- Sliding half of a strut that holds up a toy loader's boom, in clicks.
- Datum: the pivot on the boom; millimetres.
- Boom: two 3.75 mm studs with flats 2.4 apart, parallel to the strut's working line. Their ends are 1.8 apart, between faces 5 apart. The strut can hang at a right angle to its working line during assembly.
- Barrel: bore 6.25 × 4.75, from 9.7 to 60 from its own pivot. The pivots are 70.4 to 97.3 apart.
- Racks in both narrow sides of the bore: notches 0.45 deep, about 1.15 apart, and three 0.9 deep at the short end. Flanks are 36 degrees toward the barrel's pivot, 52 away from it.
- Load: carry 12 N of push, give way to a hand at about 30 N.
- Two per loader: 200,000 a year. Sand and water.

The rod has to be its own spring, so I split its tail into two prongs 14.2 mm long, tapering from 2.55 to 1.2 mm to spread the bending. Each carries a tooth whose free crest stands 0.9 mm beyond the bore's wall. It rests unbent in the deep notches, stays pressed by 0.45 mm in the shallow ones, and bends 0.9 mm over a crest. The tooth's flanks match the rack's.

ABS is stiff enough for the bar and springy enough for the prongs. The piece comes from a two-plate mould parted through its middle. The bar is 6 mm wide, with a rounded core between two flanges instead of a solid block that would sink.

The eye is closed, 7.6 mm across and 4.5 mm thick. A 2.65 mm groove across each face passes the flatted studs only while the strut hangs down. Swung up to work, the eye cannot come off, and nothing has bent to get it there.

CAD program (CadQuery, mm):

```python
"""Lift rod."""

from math import atan2, cos, degrees, dist, radians, sin, tan
import cadquery as cq


def polar(r, angle, at=(0, 0)):
    return at[0] + r * cos(radians(angle)), at[1] + r * sin(radians(angle))


def bearing(a, b):
    return degrees(atan2(b[1] - a[1], b[0] - a[0]))


PLAY = 0.25
BORE = 4
ROD_GAP = 0.9
ROD_FLATS = 2.4
BOOM_AT, BARREL_AT, ROD_AT = (0, 77), (-10.5, 57), (-84.5, 69.5)
LOWERED = -13  # the boom's lowest angle of lift, in degrees; the strut is then at its shortest


def strut(lift):
    return dist(BARREL_AT, polar(dist(BOOM_AT, ROD_AT), bearing(BOOM_AT, ROD_AT) - lift, BOOM_AT))


BARREL_R = 5
EYE_D = 7.6
BARREL_FLOOR = 9.7
ROD_W = 6
ROD_T = 3
ROD_CORE = 4.5
ROD_TAIL, PRONG_L, PRONG_T = BARREL_FLOOR + 0.25 - strut(LOWERED), 14.2, (2.55, 1.2)  # tapered springy prongs
ROD_FORK = ROD_TAIL + PRONG_L
CATCH_AT, CATCH_H, CATCH_PRESS, CATCH_FLAT = ROD_TAIL + 1.6, 0.45, 0.45, 0.1
CATCH_DOWN, CATCH_UP = 36, 52  # flanks; pushing the rod in spreads its prongs, so the one that lowers is the flatter
BORE_Y = (ROD_W + PLAY) / 2


def pocket(x0, x1, width, floor, rim):
    """A cored recess in plan view, from its floor out to rim, with 1 degree of draft; x0, x1 and width are its size at z = 0."""
    grow = 2 * tan(radians(1))
    return (
        cq.Workplane("XY", origin=((x0 + x1) / 2, 0, floor))
        .rect(x1 - x0 + floor * grow, width + floor * grow)
        .workplane(offset=rim - floor)
        .rect(x1 - x0 + rim * grow, width + rim * grow)
        .loft(ruled=True)
    )


def catch(x, crest, height):
    """The corners of the tooth on a prong of the rod, or of a notch for it, with its crest at (x, crest)."""
    flat, (down, up) = CATCH_FLAT / 2, (height / tan(radians(flank)) for flank in (CATCH_DOWN, CATCH_UP))
    return [(x - flat - down, crest - height), (x - flat, crest), (x + flat, crest), (x + flat + up, crest - height)]


def eye_cores(width, rim, crest):
    """The hole of a strut's eye, and a groove across each face, square to the load, whose floor runs from rim to crest"""
    floor = [(-BARREL_R, 3), (-BARREL_R, rim - 0.05), (-EYE_D / 2, rim), (-BORE / 2 - 0.1, crest)]
    groove = (
        cq.Workplane("YZ")
        .polyline(floor + [(-y, z) for y, z in floor[::-1]])
        .close()
        .extrude(width / 2, both=True)
    )
    hole = cq.Workplane("XY").circle(BORE / 2).extrude(3, both=True)
    return hole.union(groove).union(groove.mirror("XY"))


def make_lift_rod():
    y, crest = ROD_W / 2, BORE_Y + CATCH_H + CATCH_PRESS

    # Two toothed prongs, and a flat bar with an eye
    prong = [
        (ROD_FORK - 0.5, y - PRONG_T[0]),
        (ROD_TAIL, y - PRONG_T[1]),
        (ROD_TAIL, y),
        *catch(CATCH_AT, crest, crest - y),
        (ROD_FORK + 4, y),
    ]
    rod = (
        cq.Workplane("XY")
        .polyline(prong + [(px, -py) for px, py in prong[::-1]])
        .close()
        .extrude(ROD_CORE / 2, both=True)
    )
    root = (
        cq.Workplane("XY")
        .center(ROD_FORK - 0.5, 0)
        .circle(ROD_W / 2 - PRONG_T[0])
        .extrude(ROD_CORE, both=True)
    )
    bar = cq.Workplane("XY").box(-ROD_FORK - 1, ROD_W, ROD_T).translate(((ROD_FORK + 1) / 2, 0, 0))
    eye = cq.Workplane("XY").circle(EYE_D / 2).extrude(ROD_CORE / 2, both=True)
    rod = rod.cut(root).union(bar).union(eye)
    rod = rod.cut(eye_cores(ROD_FLATS + PLAY, ROD_GAP - 0.3, ROD_GAP - PLAY / 2))

    # A round core between two flanges
    recess = pocket(ROD_FORK + 5, -4.5, ROD_W - 2, 0.7, 3)
    core = (
        cq.Workplane("YZ", origin=(ROD_FORK + 1, 0, 0))
        .slot2D(ROD_CORE - 0.1, 2.4, 90)
        .extrude(-3.5 - ROD_FORK)
    )
    return rod.cut(recess).cut(recess.mirror("XY")).union(core)


result = make_lift_rod()
```
